The pin joins the two levers of a hand-held battery clamp and carries the spring's coil. It is pushed in by hand from +y, with no press and no second fastener. Datum: y along the pin, zero at mid-width; x and z across it.

- Lower lever, which turns on it: holes of 10.3 mm at y = 7 to 9 and 6.5 mm at y = -7.5 to -9, with a lead-in.
- Upper lever, in which it must not turn: a 10.1 mm hole, with a pocket from y = 11.4 to 12.4, 13.3 mm across and 11.3 mm between flats facing ±z. On the other side, a conical lead-in from 6.9 mm at y = -9.4 to 5.3 mm at y = -10.2, an opening 5.3 mm wide in x and 6.5 mm high at y = -10.2 to -10.9, then a 6.5 mm recess to y = -12.4.
- Coil: bore 11.5 mm, shrinking to 11.1 mm.
- Before insertion the holes and coil are only roughly in line.
- Load: 31 N at each end, lasting.

We need 500,000 a year.

Hand fitting without a second fastener calls for a snap, so the pin is moulded in unfilled PA6, which bends where a glass-filled grade might crack.

The slim end is 6.2 mm across and split by a slot 1.1 mm wide and 9 mm deep. Its two prongs close to pass the 5.3 mm opening, then spring out 0.45 mm behind it on each side. I estimate about 3 per cent strain, to be tested.

The tip is 5.6 mm, so it finds the first holes with over 2 mm to spare all round. A 3 mm long cone then lifts everything into line on the 10 mm shank, which leaves the wound coil 1.1 mm of play.

The 13 mm head has flats 11 mm apart that sit in the pocket and stop rotation. End float is 0.3 mm. A 6 mm hollow keeps the shank's wall at 1.8 to 2 mm, for even cooling.

The slotted end under lasting load is the point to test.

CAD program (FreeCAD, mm):

```python
"""Pin. Along y, with the head on +y and the prongs on -y."""

import math

import FreeCAD as App
import Part
from FreeCAD import Vector

width = 18  # at the pivot
wall = 2
floor_r = 0.7
side_draft = 1
rib_draft = 0.5
disc_edge = 0.4
disc_t, disc_gap, recess_depth = 3, 0.4, 1.5
pin_d, pin_play, slot_w = 6.2, 0.3, 1.1
tip_d, lead_l = 5.6, 0.6  # the barbs' lead-in
waist_w = 5.1
ramp_l = 0.8
prong_l = 9
shank_d, cone_l, core_d = 10, 3, 6  # the coil's arbor; its cone draws the levers and the coil into line
head_d, head_w, head_t, end_play = 13, 11, 2, 0.3  # the head's flats set the slot upright
pocket_depth = 1
hole_d = pin_d + pin_play
face_y = width / 2 + disc_gap + disc_t
lip_y, head_y = recess_depth - face_y, face_y - pocket_depth


def polygon_face(points):
    return Part.Face(Part.makePolygon(points + points[:1]))


def pin_core():
    """The hollow in the pin's shank, open at the head."""
    floor_y = prong_l + wall - face_y
    depth = head_y + head_t - floor_y
    top_r = core_d / 2 + depth * math.tan(math.radians(side_draft))
    core = Part.makeCone(core_d / 2, top_r, depth, Vector(0, floor_y, 0), Vector(0, 1, 0))
    floor_edge = min(core.Edges, key=lambda e: e.CenterOfMass.y)
    return core.makeFillet(floor_r, [floor_edge])


catch_y, cone_y, top_y = lip_y - end_play, wall - width / 2 + end_play, head_y + head_t
profile = polygon_face([
    Vector(0, -face_y, 0),
    Vector(tip_d / 2, -face_y, 0),
    Vector(pin_d / 2, lead_l - face_y, 0),
    Vector(pin_d / 2, cone_y, 0),
    Vector(shank_d / 2, cone_y + cone_l, 0),
    Vector(shank_d / 2, head_y, 0),
    Vector(head_d / 2, head_y, 0),
    Vector(head_d / 2, top_y, 0),
    Vector(0, top_y, 0),
])
pin = profile.revolve(Vector(0, 0, 0), Vector(0, 1, 0), 360)
head_edge = max(pin.Edges, key=lambda e: e.CenterOfMass.y)
pin = pin.makeFillet(disc_edge, [head_edge])
pin = pin.common(Part.makeBox(2 * head_d, 2 * top_y, head_w, Vector(-head_d, -top_y, -head_w / 2)))
pin = pin.cut(pin_core())

# The flats behind the barbs, and the slot between the prongs
flat = polygon_face([
    Vector(waist_w / 2, catch_y, -pin_d),
    Vector(hole_d / 2, catch_y, -pin_d),
    Vector(hole_d / 2, -width / 2, -pin_d),
    Vector(waist_w / 2, -width / 2 - ramp_l, -pin_d),
]).extrude(Vector(0, 0, 2 * pin_d))
flats = [flat, flat.mirror(Vector(0, 0, 0), Vector(1, 0, 0))]

slot_r = slot_w / 2
outer_r = slot_r + shank_d * math.tan(math.radians(rib_draft))
end_y = prong_l - slot_r - face_y  # centre of the slot's round end
slot = polygon_face([
    Vector(slot_r, end_y, 0),
    Vector(outer_r, end_y, shank_d),
    Vector(-outer_r, end_y, shank_d),
    Vector(-slot_r, end_y, 0),
    Vector(-outer_r, end_y, -shank_d),
    Vector(outer_r, end_y, -shank_d),
]).extrude(Vector(0, -prong_l, 0))
slot = slot.multiFuse([
    Part.makeCone(slot_r, outer_r, shank_d, Vector(0, end_y, 0), Vector(0, 0, z))
    for z in (1, -1)
])

result = pin.cut(flats).cut(slot).removeSplitter()
Part.show(result)
```
